Each end of a UV water chamber needs a closure. The chamber is a 304 tube, 130 mm outside and 124 mm bore. Your outer face must lie 8.5 mm beyond the tube's end, because that sets the chamber's overall length.

Three seal nipples with 30 mm spigots are welded into the plate, equally spaced on a 40 mm radius. Long glass tubes run through the nipples of both plates, so the two hole patterns must match closely. Proof pressure is 7.5 bar, which pushes on the plate with 9 kN; keep stress below 140 MPa. The weld to the tube should leave as little crevice as possible on the wet side. Quantity: 600 a year.

A flat 304 plate, 10 mm thick, is enough. Supported at its rim it sees 1.24 × 0.75 × (62/10)² = 36 MPa. The weakest line runs through two holes, where 57 of 117 mm is metal; that raises the figure to about 73 MPa.

The rim is stepped. A collar of 130 mm diameter and 8.5 mm thickness butts on the tube's end and sets the length. A spigot of 123.7 mm centres the plate with 0.15 mm a side. It is only 1.5 mm deep, so that the butt weld can fuse it and leave no deep gap.

The blank is laser-cut. Spigot and the three 30.1 mm holes are then milled in one set-up, which keeps the pattern true to the tube's centre on both plates.

CAD program (OpenSCAD, mm):

```openscad
// End plate. Its collar butts on the tube's end, which sets the chamber's length.
//
// z = 0 is the spigot's wet face, 1.5 mm inside the tube's end; +z points out of the chamber.

$fn = 96;

SHELL_D = 130;
SHELL_WALL = 3;
PLATE_T = 10;
SHELL_BORE = SHELL_D - 2 * SHELL_WALL;
PLATE_D = SHELL_BORE - 0.3;
PLATE_STEP = 1.5;  // a short spigot centres each end plate and backs its butt weld
LAMPS = 3;
LAMP_R = 40;
PLATE_HOLE = 30.1;
eps = 0.01;

module plate() {
    rotate_extrude($fn = 192)
        polygon([
            [0, 0],
            [PLATE_D / 2, 0],
            [PLATE_D / 2, PLATE_STEP],
            [SHELL_D / 2, PLATE_STEP],
            [SHELL_D / 2, PLATE_T],
            [0, PLATE_T],
        ]);
}

module lamp_holes() {
    for (i = [0 : LAMPS - 1])
        rotate([0, 0, i * 360 / LAMPS])
            translate([LAMP_R, 0, -eps])
                cylinder(d = PLATE_HOLE, h = PLATE_T + 2 * eps);
}

difference() {
    plate();
    lamp_holes();
}
```
